Inside a diving sphere, a flat ring carries the floor, seats and equipment. Six supports stand on the shell and hold the ring level.

Requirements, with the sphere's centre as datum:
- The shell's inside radius is 1050 mm.
- Each support stands upright, 795 mm off the vertical axis; the ring's underside lies 624 mm below the centre.
- The ring is 12 mm thick. Over each support it has a radial slot, 19 × 11 mm, because the shell shrinks about 0.3 mm there at depth and the ring must slide.
- An M10 × 30 screw comes down through a 2 mm washer and the slot.
- Load: 2 kN downward on each, including shocks.
- Damp cabin air.
- Six are needed in the year.

Strength hardly matters: 2 kN on a 40 mm round bar is under 2 MPa. The diameter comes from the slot. A 19 mm slot over a 40 mm top leaves about 10 mm of bearing at each end, so the ring can slide without dropping off its seat.

The bar is S355, which welds to the shell, sawn square on top and at 49° below. That is the shell's slope at this radius, asin(795/1050). The length on the axis is 61.2 mm. This is 0.7 mm short of the shell, because a flat cut on a hollow surface touches at its rim first.

The screw reaches 16 mm into the bar, so the M10 thread is 20 mm deep. The drill stops well above the slanted cut.

Bare S355 rusts in damp air, so the support is painted together with the shell after welding, with its thread plugged.

The part in CadQuery (millimetres):

```python
"""Stem. The origin is on its own axis at the slanted cut, not at the sphere's centre; z is up, and +x points away from the sphere's vertical axis."""

import math
import cadquery as cq

HULL_IN = 1050
FLOOR_Z = -600
FLOOR_T = 12
STEM_R = 795
STEM_D = 40
STEM_TAP = 20
RING_Z = FLOOR_Z - 2 * FLOOR_T
PITCH = {3: 0.5, 4: 0.7, 5: 0.8, 6: 1, 8: 1.25, 10: 1.5, 12: 1.75, 16: 2, 20: 2.5}
CORE = {3: 2.5, 4: 3.3, 5: 4.2, 6: 5, 8: 6.8, 10: 8.5, 12: 10.2, 16: 14, 20: 17.5}


def sin(a):
    return math.sin(math.radians(a))


def cos(a):
    return math.cos(math.radians(a))


def rise(radius, r):
    """Height of a sphere over its equator, r off the axis."""
    return math.sqrt(radius**2 - r**2)


def drilled(m, depth):
    """Depth of the tap drill under a blind thread."""
    return depth + 3 * PITCH[m]


STEM_MITRE = math.degrees(math.asin(STEM_R / HULL_IN))
STEM_L = RING_Z + rise(HULL_IN, STEM_R) - 0.7

mitre = cq.Plane(
    origin=(0, 0, 0),
    xDir=(cos(STEM_MITRE), 0, sin(STEM_MITRE)),
    normal=(-sin(STEM_MITRE), 0, cos(STEM_MITRE)),
)
waste = cq.Workplane(mitre).rect(4 * STEM_D, 4 * STEM_D).extrude(-2 * STEM_D)

stem = (
    cq.Workplane("XY", origin=(0, 0, -STEM_D))
    .circle(STEM_D / 2)
    .extrude(STEM_L + STEM_D)
    .cut(waste)
    .faces(">Z")
    .workplane(origin=(0, 0, STEM_L))
    .cboreHole(CORE[10], 10, STEM_TAP, drilled(10, STEM_TAP))
)

result = stem
```
